A servo motor turns a robot's swing axis through this gear. Heights count from the motor's mounting face. The shaft is 35 mm in diameter and ends at 79 mm, with an M10 thread in its end and a key 10 mm wide from 28 to 68 mm. The mating wheel has 96 teeth of module 3 and lies from 85 to 112 mm, with its axis 174 mm from the motor's. The gear enters with the motor through a bore that narrows to 84 mm. Torque is 35 N m rated and about 86 N m at peak, reversing, at up to 2,900 rpm in grease. Play in the mesh shows at the robot's hand, so it must stay near 0.1 mm. The order is 300 a year.

The centre distance settles the tooth count: 2 × 174 / 3 − 96 = 20. At peak, 86 N m on a 30 mm pitch radius is 2.9 kN. Over the wheel's 27 mm face that is about 110 MPa at the tooth root, comfortable for case-hardened 16MnCr5. The teeth run from 84 to 113 mm, 1 mm past the wheel at each end.

The wheel lies beyond the shaft's end, so the gear is a sleeve. A 51 mm hub grips the shaft from 24 to 70 mm, and an M10 screw, its head sunk in the toothed end, draws it against the shaft's end. The keyway stops at 70 mm and never runs under the teeth. There it opens into a relief groove 44 mm in diameter, from 70 to 79 mm. In a plain bore it would end against solid metal, where a slotting tool can't run out or shed its chip. The keyway's corners lie 21.4 mm from the axis, so the groove clears them by 0.6 mm. It leaves 3.5 mm of hub around it, which twist and bending load with about 20 MPa at peak. The hub is smaller than the 52.5 mm root circle, so the hob runs out freely.

The bore is ground after hardening. The teeth aren't, which costs some noise.

The part in build123d (millimetres):

```python
"""J1 pinion."""

import math
from typing import NamedTuple
from build123d import *

PLATE_X = 170
FIT = 0.04  # half of it goes onto the bore, which slides over the motor's shaft
BACKLASH = 0.05  # off each gear's teeth. They are hobbed to size and not ground after hardening
PITCH = {3: 0.5, 4: 0.7, 5: 0.8, 6: 1, 8: 1.25, 10: 1.5, 12: 1.75, 16: 2, 20: 2.5, 24: 3}
CLEARANCE = {3: 3.4, 4: 4.5, 5: 5.5, 6: 6.6, 8: 9, 10: 11, 12: 13.5, 16: 17.5, 20: 22}
HEAD = {3: 5.5, 4: 7, 5: 8.5, 6: 10, 8: 13, 10: 16, 12: 18, 16: 24, 20: 30}  # ISO 4762
WASHERS = {5: (5.3, 10, 1), 6: (6.4, 12, 1.6), 8: (8.4, 16, 1.6), 10: (10.5, 20, 2), 12: (13, 24, 2.5)}  # ISO 7089: bore, outside, thickness
KEYS = {5: (5, 3, 2.3), 8: (7, 4, 3.3), 10: (8, 5, 3.3)}  # DIN 6885, by width: height, depth in the shaft, depth in the hub
CUT = Mode.SUBTRACT


def facing(way, x=0, y=0, z=0):
    """The plane through a point that looks along "+X", "-Y" and so on. Its own x is the piece's X (Y if it looks along X)."""
    normal = [(way[1] == axis) * (1 if way[0] == "+" else -1) for axis in "XYZ"]
    return Plane((x, y, z), x_dir=(0, 1, 0) if way[1] == "X" else (1, 0, 0), z_dir=normal)


def polar(r, angle):
    return r * math.cos(math.radians(angle)), r * math.sin(math.radians(angle))


def ring(pcd, count, start=0):
    return [polar(pcd / 2, start + 360 * k / count) for k in range(count)]


def box(x0, x1, y0, y1, r=0):
    return [(x0, y0, r), (x1, y0, r), (x1, y1, r), (x0, y1, r)]


def outline(corners):
    """A face in XY through corners (x, y) or (x, y, radius)."""
    stops = []
    for k, corner in enumerate(corners):
        here, radius = Vector(*corner[:2]), corner[2] if len(corner) > 2 else 0
        back, on = ((Vector(*corners[(k + step) % len(corners)][:2]) - here).normalized() for step in (-1, 1))
        half = math.radians(back.get_angle(on)) / 2
        leg = radius / math.tan(half)
        stops.append((here + back * leg, here + (back + on).normalized() * (radius / math.sin(half) - radius), here + on * leg) if radius else (here,))
    edges = []
    for stop, following in zip(stops, stops[1:] + stops[:1]):
        if len(stop) == 3:
            edges.append(Edge.make_three_point_arc(*stop))
        if (following[0] - stop[-1]).length > 1e-6:
            edges.append(Edge.make_line(stop[-1], following[0]))
    return Face(Wire(edges))


def turned(profile, plane=Plane.XY, mode=Mode.ADD):
    """Revolves corners (r, z) or (r, z, radius) about the plane's normal."""
    revolve(plane * (Plane.XZ * outline(profile)), Axis(plane.origin, plane.z_dir), mode=mode)


def slab(corners, z0, z1, plane=Plane.XY, mode=Mode.ADD, edge=0):
    """Corners, from z0 to z1 over the plane, with both rims rounded by edge."""
    block = Solid.extrude(Pos(0, 0, z0) * outline(corners), (0, 0, z1 - z0))
    add(plane.location * (block.fillet(edge, block.edges().filter_by(Plane.XY)) if edge else block), mode=mode)


def steps(*rows, bore=0, edge=0.5):
    """The section of a turned piece. Rows are (diameter, from, to); bore is one diameter, or rows of its own. Outer corners are chamfered."""
    inner = bore if isinstance(bore, list) else [(bore, rows[0][1], rows[-1][2])]
    corners = [(d / 2, z) for d, *ends in rows for z in ends] + [(d / 2, z) for d, *ends in inner for z in ends][::-1]
    section = []
    for before, (r, z), after in zip(corners[-1:] + corners, corners, corners[1:] + corners[:1]):
        into, out = Vector(r - before[0], z - before[1]), Vector(after[0] - r, after[1] - z)
        if r and edge and (r > 7 or (r, z) in corners[: 2 * len(rows)]) and into.cross(out).Z > 0 and min(into.length, out.length) > 2.6 * edge:
            section += [(r - into.normalized().X * edge, z - into.normalized().Y * edge), (r + out.normalized().X * edge, z + out.normalized().Y * edge)]
        else:
            section.append((r, z))
    return section


class Holes(NamedTuple):
    """Holes from a plane, against its normal. How: "drill", "tap", "ream", or "sink" for a counterbore."""

    plane: Plane
    at: list
    d: float
    depth: float
    how: str = "drill"
    blind: bool = False
    pitch: float = 0  # of a fine thread

    def solids(self):
        bore = Solid.make_cylinder(self.d / 2, self.depth)
        return [self.plane.location * Pos(x, y, -self.depth) * bore for x, y in self.at]


def machined(*features):
    add([solid for feature in features for solid in feature.solids()], mode=CUT)


class Bolts(NamedTuple):
    """A set of socket screws. The plane is the joint face and looks toward the heads, which bear grip above it, or on washers that lie there."""

    plane: Plane
    at: list
    m: int
    grip: float
    length: float
    washers: bool = False

    @property
    def head(self):
        return self.grip + (WASHERS[self.m][2] if self.washers else 0)

    @property
    def thread(self):
        return self.length - self.head + 2 * PITCH[self.m]

    def clear(self, over=0):
        return Holes(self.plane.offset(self.grip + over), self.at, CLEARANCE[self.m], self.grip + over)

    def sunk(self, depth):
        return Holes(self.plane.offset(self.grip + depth), self.at, HEAD[self.m] + 2, depth, "sink", True)

    def tapped(self, through=0):
        return Holes(self.plane, self.at, self.m, through or self.thread, "tap", not through)

    def on(self, plane):
        return self._replace(plane=plane)

    def places(self, frame=Location()):
        return [frame * self.plane.location * Pos(x, y, self.head) for x, y in self.at]

    def threads(self):
        ends = [[tuple(self.plane.from_local_coords((x, y, z))) for z in (0, -self.thread)] for x, y in self.at]
        return [{"male": False, "d": self.m, "pitch": PITCH[self.m], "from": a, "to": b} for a, b in ends]


def tooth_angle(module, teeth, r, backlash):
    """Half the angle that an involute tooth of 20 degrees takes up at radius r."""
    involute = lambda pressure: math.tan(pressure) - pressure
    base = module * teeth / 2 * math.cos(math.radians(20))
    return (math.pi * module / 2 - backlash) / (module * teeth) + involute(math.radians(20)) - involute(math.acos(min(base / r, 1)))


class Gear(NamedTuple):
    """A spur gear about Z with a tooth on +X: the section of its blank, where its teeth lie, its keyway (bore, key, from, to) and its holes."""

    module: float
    teeth: int
    blank: list
    face: tuple
    keyway: tuple = ()
    holes: tuple = ()

    def cut(self):
        m, z = self.module, self.teeth
        root, tip = m * (z / 2 - 1.25), m * (z / 2 + 1)
        start = max(root, m * z / 2 * math.cos(math.radians(20)))
        radii, edges = (start, 0.55 * start + 0.45 * tip, tip + 0.1), []
        spot = lambda k, side, r: Vector(*polar(r, 360 * k / z + side * math.degrees(tooth_angle(m, z, r, BACKLASH))))
        for k in range(z):
            edges += [Edge.make_three_point_arc(*(spot(k, side, r) for r in radii)) for side in (-1, 1)]
            edges += [Edge.make_line(spot(k, side, root), spot(k, side, start)) for side in (-1, 1) if start > root]
            edges.append(Edge.make_three_point_arc(*(spot(k, side, radii[-1]) for side in (-1, 0, 1))))
            edges.append(Edge.make_three_point_arc(spot(k, 1, root), spot(k + 0.5, 0, root), spot(k + 1, -1, root)))
        extrude(Plane.XY.offset(self.face[0]) * Face(Wire.make_circle(tip + 2), [Wire(edges)]), self.face[1] - self.face[0], dir=(0, 0, 1), mode=CUT)
        if self.keyway:
            keyway(*self.keyway)


def tip_d(module, teeth):
    return module * (teeth + 2)


def keyway(bore, width, z0, z1):
    slab(box(0, bore / 2 + KEYS[width][2], -width / 2, width / 2), z0, z1, mode=CUT)


class Key(NamedTuple):
    """A DIN 6885 key on the +X side of a shaft along Z."""

    shaft: float
    width: int
    length: float
    z: float

    @property
    def floor(self):
        return Plane((self.shaft / 2 - KEYS[self.width][1], 0, self.z), x_dir=(0, 0, 1), z_dir=(1, 0, 0))

    def solid(self, plane=Plane.XY, mode=Mode.ADD):
        slab(box(-self.length / 2, self.length / 2, -self.width / 2, self.width / 2, self.width / 2), 0, KEYS[self.width][0], plane, mode)

    def cut(self):
        self.solid(self.floor, CUT)


def make_turned(section, holes=(), keys=()):
    with BuildPart() as piece:
        turned(section)
        if holes:
            machined(*holes)
        for key in keys:
            key.cut()
    return piece.part


class ORing(NamedTuple):
    """An O-ring about Z, squeezed by a fifth or a sixth. Its groove lies at z round a pilot of that diameter, or else in a face at z that looks along +z."""

    bore: float
    cord: float
    z: float
    pilot: float = 0

    @property
    def middle(self):
        return self.z if self.pilot else self.z - 0.3 * self.cord

    def groove(self):
        r, wide = self.bore / 2, self.cord * 4 / 3
        turned(box(r, self.pilot / 2 + 1, self.z - wide / 2, self.z + wide / 2) if self.pilot else box(r, r + wide, self.z - 0.8 * self.cord, self.z), mode=CUT)


class Motor(NamedTuple):
    """The flange's face is z = 0 and the shaft points to +z. Sockets are (plane, thread) for power and for the encoder."""

    side: float
    pcd: float
    m: int
    flange: float
    pilot: float
    shaft: float
    reach: float
    key: Key
    tap: int
    stator: float
    brake: float
    length: float
    cap: float
    sockets: tuple
    seal: ORing

    @property
    def rib(self):
        return self.side / 8

    def bolts(self, plane, length):
        return Bolts(plane, ring(self.pcd, 4, 45), self.m, self.flange, length)

    def shell(self, less=0):
        a, b = self.side / 2 - 2 - less, self.side * 0.2 - less / 2
        return [(a, -b, 4), (a, b, 4), (b, a, 4), (-b, a, 4), (-a, b, 4), (-a, -b, 4), (-b, -a, 4), (b, -a, 4)]

    def end_screw(self, grip, length):
        return Bolts(Plane.XY.offset(self.reach), [(0, 0)], self.tap, grip, length)


BIG_MOTOR = Motor(180, 200, 12, 20, 114.3, 35, 79, Key(35, 10, 40, 48), 10, 220, 280, 320, 130, ((facing("+X", 85, 0, -250), 40), (facing("+X", 65, 0, -301), 17)), ORing(122, 3, 0))
SMALL_MOTOR = Motor(130, 145, 8, 14, 110, 24, 55, Key(24, 8, 25, 32), 8, 135, 180, 215, 68, ((facing("-Z", 49, 0, -180), 23), (facing("-Z", -49, 0, -180), 17)), ORing(115, 3, 0))
INPUT_FROM, INPUT_GRIP = 24, 34  # where the gear starts, from the motor's face, and how far it reaches past the shaft's end
WHEEL_TO = 372
J1_MODULE, J1_TEETH = 3, (20, 96)
J1_MOTOR_Z = 457
CHIP_ROOM, CHIP_DEEP = 9, 4.5  # length and depth of the relief groove into which the blind keyway runs out; it is deeper than the keyway's corners


def pinion(motor, module, teeth, hub_d, start, face, screw):
    """It is drawn against the end of the motor's shaft by the screw, whose head is sunk. Heights are from the motor's face."""
    head = motor.reach + screw.grip
    bore = [(motor.shaft + FIT / 2, start, motor.reach - CHIP_ROOM), (motor.shaft + 2 * CHIP_DEEP, motor.reach - CHIP_ROOM, motor.reach), (CLEARANCE[motor.tap], motor.reach, min(head, face[1]))] + [(HEAD[motor.tap] + 2, head, face[1])] * (head < face[1])
    return Gear(module, teeth, steps((hub_d, start, face[0]), (tip_d(module, teeth), *face), bore=bore), face, (motor.shaft, motor.key.width, start, motor.reach - CHIP_ROOM))


J1_PINION_SCREW = BIG_MOTOR.end_screw(24, 40)
J1_PINION = pinion(BIG_MOTOR, J1_MODULE, J1_TEETH[0], 51, INPUT_FROM, (J1_MOTOR_Z - WHEEL_TO - 1, BIG_MOTOR.reach + INPUT_GRIP), J1_PINION_SCREW)
WRIST_MODULE = 2.5
WRIST_STAGES = {"J4": ((36, 52), 57, (266, 286)), "J5": ((29, 41), 149, (238, 258)), "J6": ((27, 33), -37, (208, 228))}  # teeth, the motor's bearing from +Y, where the teeth lie along X
PINION_SCREWS = {"J1": J1_PINION_SCREW, "J4": SMALL_MOTOR.end_screw(52, 70), "J5": SMALL_MOTOR.end_screw(24, 40), "J6": SMALL_MOTOR.end_screw(3, 20)}
PINIONS = {"J1": J1_PINION, **{axis: pinion(SMALL_MOTOR, WRIST_MODULE, teeth[0], 38, 14, tuple(x - PLATE_X for x in face), PINION_SCREWS[axis]) for axis, (teeth, _, face) in WRIST_STAGES.items()}}
axis = "J1"
gear = PINIONS[axis]

with BuildPart() as piece:
    add(make_turned(gear.blank, gear.holes))
    gear.cut()

result = piece.part
```
